A caliper brake's two arms turn on one bolt and must spring open when the rider lets go. Positions are from the bolt's axis and the front face of the seat round it.

- The seat has a slot 2 mm high, centred 1.7 mm behind that face, with a flat floor 6.4 mm above the axis. From 5.4 mm each side of the centre plane the floor rounds down at a 5.1 mm radius. Lower down, its sides are flats 6.5 mm from the centre plane.
- Each arm has a lug 5 mm wide. With the brake open, the spring's line crosses it 17.4 mm below the axis, 31.4 mm to the side and 4 mm behind the face, at 43.5 degrees to the centre plane. The push is outward.
- Each arm swings inward by 11 degrees to the rim in a pull, and by up to 21.3 degrees with no wheel. After 8.3 degrees it needs at least 0.5 N m.
- One lug takes the wire through a plastic block with a 2 mm bore.
- Outdoors; 100,000 pulls; 60,000 springs a year.

One piece of 1.8 mm music wire does both sides. Its straight middle lies on the slot's floor and cannot turn, so each arm winds only its own coil. Each side bends out at a 6 mm radius, makes one turn of 11 mm outside diameter and runs on as a straight leg, 8 mm past the lug's middle. The coil's 2.3 mm pitch keeps its turns apart and lifts the leg from the slot's height to the lug's.

I estimate 0.63 N m at 8.3 degrees. Over the wire's 0.57 mm³ that is about 1,100 MPa. Each pull winds the spring on to 11 degrees, where the torque is about a quarter higher: 0.79 N m, or about 1,400 MPa, high but within what music wire springs back from. Full swing goes past that limit. The legs are therefore formed about 5 degrees wider than their hooked position, for preload and for what the spring loses when the brake is first closed fully. Life at this stress is still to be tested.

It is formed on a CNC bender, then nickel plated and baked.

The part in FreeCAD (millimetres):

```python
"""Spring, drawn as hooked with the brake open; it is formed with its legs wider.

The middle lies along y; each side bends out, winds one coil and runs on as a leg.
The bolt's axis is z, which runs to the rear; x runs down. z = 0 is the middle of the slot, 1.7 mm behind the seat's front face.
"""

import math
import FreeCAD as App
import Part
from FreeCAD import Vector

WIRE_D, COIL_R, COIL_PITCH, BEND_R, LEG_ANGLE = 1.8, 4.6, 2.3, 6, 43.5
SPRING_X = -7.3
SPRING_HALF = 8
TO_COIL = 13
TO_TIP = 42


def radial(radius, angle):
    a = math.radians(angle)
    return Vector(radius * math.cos(a), radius * math.sin(a), 0)


way, rise = radial(1, LEG_ANGLE), Vector(0, 0, COIL_PITCH)
corner = Vector(SPRING_X, SPRING_HALF, 0)
coil_start = corner + way * TO_COIL
opposite = coil_start + radial(2 * COIL_R, LEG_ANGLE - 90) + rise * 0.5
coil_end = coil_start + rise

# The bend's arc starts and ends this far from the corner
setback = BEND_R * math.tan(math.radians(90 - LEG_ANGLE) / 2)
along = Vector(0, 1, 0)
bend_start, bend_end = corner - along * setback, corner + way * setback
bend_middle = bend_start + Vector(BEND_R, 0, 0) + radial(BEND_R, 135 + LEG_ANGLE / 2)

# The coil is two half circles, each tilted to climb half the pitch
half_turn = way * math.hypot(COIL_R, COIL_PITCH / 4)
out_middle = (coil_start + opposite) * 0.5 + half_turn
back_middle = (opposite + coil_end) * 0.5 - half_turn

path = Part.Wire(
    [
        Part.LineSegment(Vector(SPRING_X, 0, 0), bend_start).toShape(),
        Part.Arc(bend_start, bend_middle, bend_end).toShape(),
        Part.LineSegment(bend_end, coil_start).toShape(),
        Part.Arc(coil_start, out_middle, opposite).toShape(),
        Part.Arc(opposite, back_middle, coil_end).toShape(),
        Part.LineSegment(coil_end, corner + way * TO_TIP + rise).toShape(),
    ]
)

profile = Part.Wire(Part.makeCircle(WIRE_D / 2, Vector(SPRING_X, 0, 0), Vector(0, -1, 0)))
side = path.makePipeShell([profile], True, False, 1)
spring = side.fuse(side.mirror(Vector(0, 0, 0), along)).removeSplitter()

result = spring
Part.show(result)
```
